- Houses the plug, circuit board and signal lamps on the back of a welding clamp.
- Datum: middle of the open rim; x outward, y across, z up (mm).
- Carrier flange at x 0, with locating lips 43.1 × 14.1 overall and 1.5 high.
- One M5 × 25 screw along x at y 0, z −3.5, head and washer at x 18.
- M12 plug, pointing outward at y 17, z 2.5, seated at x 18. It has a 5.6 mm square neck just behind its seat, and must not turn or leak.
- Board 42.4 × 13.4 × 1.6, its inner face at x 10.4. A notch 10.2 wide, rounded about the screw's axis and open at the board's lower edge, leaves room round the screw.
- Six 3 mm lenses, three facing up and outward, three down and outward, at y −19.5, −14.5 and −9.5. Neighbouring lamps must not light each other.
- Blanking plug with an 8 mm spigot, underneath at x 11.5, y 17.
- The inside is filled with resin. Spatter and dust outside.
- 800 boxes a year.

The box is moulded in PBT-GF30 directly round the plug. The plastic fills the space about the square neck, so the plug can neither turn nor pull out and needs no nut or gasket.

Outside it is 47 × 18 × 18 mm with 1.8 mm walls, which slip over the carrier's lips with 0.15 mm a side. The long outer edges are bevelled at 45° over the lamps' length, so the lenses show from above, from below and from behind. Their holes are drilled after moulding. Moulded in, six slanted holes would need slides, which 800 a year would hardly repay.

Inside, thin ribs stand between the lamps. They keep the light apart and end at x 12, where the board rests on them. A tube round the screw takes its clamping force and keeps the resin out.

Walls, tube and ribs all draw along x with 0.6° of draft. A raised pad, 16 × 10 mm, takes the label.

CAD program (build123d, mm):

```python
"""Cassette box."""

from math import cos, radians, sin, sqrt, tan
from typing import NamedTuple
from build123d import *

G18, G18_PITCH = 9.728, 0.907  # ISO 228 G1/8
BOX_X = 18
BOX_Y = 47
BOX_H = 18
BOX_SCREW_Z = -3.5
BEVEL, BEVEL_END, LAMPS, LENS_D, LABEL, LABEL_Y = 4, -6.5, (-19.5, -14.5, -9.5), 3, (10, 16, 1), -10
PLUG_Y, PLUG_Z, PLUG_D, PLUG_L, BLANK_X = 17, 2.5, 12, 12, 11.5
WALL, DRAFT, TUBE_D, PLUG_SPIGOT, PLUG_PINS = 1.8, 0.6, 9, 8, 5
PLUG_BOSS_L, PLUG_NECK, PLUG_NECK_FROM, PLUG_NECK_L = 3.4, 5.6, 1.1, 1.3  # the box is moulded round a square neck on the plug
BOARD_X = 10.4
BOARD_T = 1.6
PITCH = {3: 0.5, 4: 0.7, 5: 0.8, 6: 1, 8: 1.25, G18: G18_PITCH}
PX = (1, 0, 0)
NX = (-1, 0, 0)
PY = (0, 1, 0)
PZ = (0, 0, 1)
NZ = (0, 0, -1)


class Bore(NamedTuple):
    """A hole from its mouth: plain, reamed, or tapped to the depth of thread."""
    at: tuple
    along: tuple
    d: float
    depth: float
    thread: float = 0
    reamed: bool = False
    point: float = 140
    fine: float = 0

    @property
    def pitch(self):
        return self.fine or PITCH[self.d]

    @property
    def drill(self):
        return round(self.d - self.pitch, 1) if self.thread else round(self.d - 0.2, 1) if self.reamed else self.d

    @property
    def drilled(self):
        return self.depth + 0.6 * self.reamed

    def profile(self):
        steps = [(self.drill, 0)]
        if self.thread:
            steps = [(self.d, 0), (self.d, self.thread), (self.drill, self.thread)]
        if self.reamed:
            steps = [(self.d + 0.6, 0), (self.d, 0.3), (self.d, self.depth), (self.drill, self.depth)]
        return [*steps, (self.drill, self.drilled), (0, self.drilled + self.drill / 2 / tan(radians(self.point / 2)))]


def turned(outside, inside=(), about=Plane.XY):
    """A solid of revolution from (diameter, z) points, both lists running the same way."""
    inside = inside or [(0, outside[0][1]), (0, outside[-1][1])]
    points = list(dict.fromkeys((round(d / 2, 6), round(z, 6)) for d, z in [*outside, *reversed(inside)]))
    with BuildPart() as part:
        with BuildSketch(Plane(about.origin, x_dir=about.x_dir, z_dir=-about.y_dir)):
            Polygon(*points, align=None)
        revolve(axis=Axis(about.origin, about.z_dir))
    return part.part


def sink(bores):
    for bore in bores:
        add(turned(bore.profile(), about=Plane(bore.at, z_dir=bore.along)), mode=Mode.SUBTRACT)


def outline(*corners):
    """A polygon; a third number rounds that corner."""
    with BuildSketch() as sketch:
        Polygon(*(corner[:2] for corner in corners), align=None)
        for x, y, radius in (corner for corner in corners if len(corner) == 3):
            fillet(sketch.vertices().sort_by_distance((x, y, 0))[0], radius)
    return sketch.sketch


def reverse(way):
    return tuple(-v for v in way)


def box_skin(inset=0.0):
    """The box from the middle of its rim, or the room in it."""
    with BuildPart() as skin:
        with BuildSketch(Plane.YZ) as section:
            Rectangle(BOX_Y - 2 * inset, BOX_H - 2 * inset)
            if inset:
                fillet(section.vertices(), inset / 4)
        extrude(amount=BOX_X - inset, taper=DRAFT)
        for s in (-1, 1):
            bevel = Plane((BOX_X - BEVEL / 2, 0, s * (BOX_H - BEVEL) / 2), x_dir=(1, 0, s), z_dir=(-s, 0, 1))
            end = BEVEL_END + inset / 2
            extrude(bevel * outline((-inset, -BOX_Y), (BEVEL, -BOX_Y), (BEVEL, end + (BEVEL + inset) * sqrt(2)), (-inset, end)), amount=2 * BEVEL, both=True, mode=Mode.SUBTRACT)
    return skin.part


def box_room():
    """What the mould's core forms: the room less the screw's tube, the plug's boss, and the ribs that part the lamps and carry the board."""
    ledge = Plane.YZ.offset(BOX_X)
    with BuildPart() as room:
        add(box_skin(WALL))
        with BuildSketch(Plane.YZ):
            with Locations((LABEL_Y, BOX_H / 2 - WALL)):
                Rectangle(LABEL[1] - 2 * WALL, 2 * LABEL[2])
        extrude(amount=LABEL[0] - WALL, taper=DRAFT)
        with BuildSketch(ledge):
            with Locations((0, BOX_SCREW_Z)):
                Circle(TUBE_D / 2 + 0.2)
        extrude(amount=-BOX_X, taper=DRAFT, mode=Mode.SUBTRACT)
        with BuildSketch(ledge):
            with Locations(*((y + 2.5, 0) for y in LAMPS)):
                Rectangle(1.1, BOX_H)
        extrude(amount=BOARD_X + BOARD_T - BOX_X, taper=DRAFT, mode=Mode.SUBTRACT)
        y, z = PLUG_Y - PLUG_D / 2, PLUG_Z - PLUG_D / 2
        extrude(ledge * outline((y, z, PLUG_D / 2), (BOX_Y, z), (BOX_Y, BOX_H), (y, BOX_H)), amount=PLUG_BOSS_L, dir=NX, taper=DRAFT, mode=Mode.SUBTRACT)
    return room.part


LENSES = [((BOX_X - BEVEL / 2, y, s * (BOX_H - BEVEL) / 2), (sqrt(0.5), 0, s * sqrt(0.5))) for s in (-1, 1) for y in LAMPS]
PLUG_SEAT = Plane((BOX_X, PLUG_Y, PLUG_Z), x_dir=PY, z_dir=PX).location
BOX_SCREW_HOLE = turned([(5.5, 0), (5.5 + 2 * BOX_X * tan(radians(DRAFT)), BOX_X)], about=Plane((0, 0, BOX_SCREW_Z), z_dir=PX))
BOX_DRILLED = [*(Bore(at, reverse(way), LENS_D, WALL + 0.1, point=118) for at, way in LENSES), Bore((BLANK_X, PLUG_Y, -BOX_H / 2), PZ, PLUG_SPIGOT, WALL + 0.4, point=118)]


def box_outside():
    with BuildPart() as outside:
        add(box_skin())
        with BuildSketch(Plane.YZ):
            with Locations((LABEL_Y, BOX_H / 2)):
                Rectangle(LABEL[1], 2 * LABEL[2])
        extrude(amount=LABEL[0], taper=DRAFT)
    return outside.part


def box_moulding():
    with BuildPart() as box:
        add(box_outside())
        add(box_room(), mode=Mode.SUBTRACT)
        add(BOX_SCREW_HOLE, mode=Mode.SUBTRACT)
    return box.part


PINS = [(PLUG_PINS / 2 * cos(radians(a)), PLUG_PINS / 2 * sin(radians(a))) for a in (225, 315, 45, 135)]
PLUG_TAIL, PLUG_HOLLOW = BOX_X - BOARD_X - BOARD_T, 8.2


def make_plug():
    end = PLUG_L - 1
    with BuildPart() as plug:
        add(turned([(PLUG_SPIGOT - 0.1, -PLUG_TAIL), (PLUG_SPIGOT - 0.1, 0), (PLUG_D, 0), (PLUG_D, end - 0.8), (PLUG_D - 1.2, end)]))
        with BuildSketch(Plane.XY.offset(-PLUG_NECK_FROM)):
            Circle(PLUG_D / 2)
            Rectangle(PLUG_NECK, PLUG_NECK, mode=Mode.SUBTRACT)
        extrude(amount=-PLUG_NECK_L, mode=Mode.SUBTRACT)
        sink([Bore((0, 0, end), NZ, PLUG_HOLLOW, 9, point=180)])
        with Locations(*((x, y, -PLUG_TAIL - BOARD_T - 1) for x, y in PINS)):
            Cylinder(0.5, PLUG_TAIL + BOARD_T + 9, align=(Align.CENTER, Align.CENTER, Align.MIN))
        with Locations((0, -PLUG_HOLLOW / 2, 4)):
            Cylinder(0.7, 6)
    return plug.part


with BuildPart() as box:
    add(box_moulding())
    add(PLUG_SEAT * make_plug(), mode=Mode.SUBTRACT)
    sink(BOX_DRILLED)

result = box.part
```
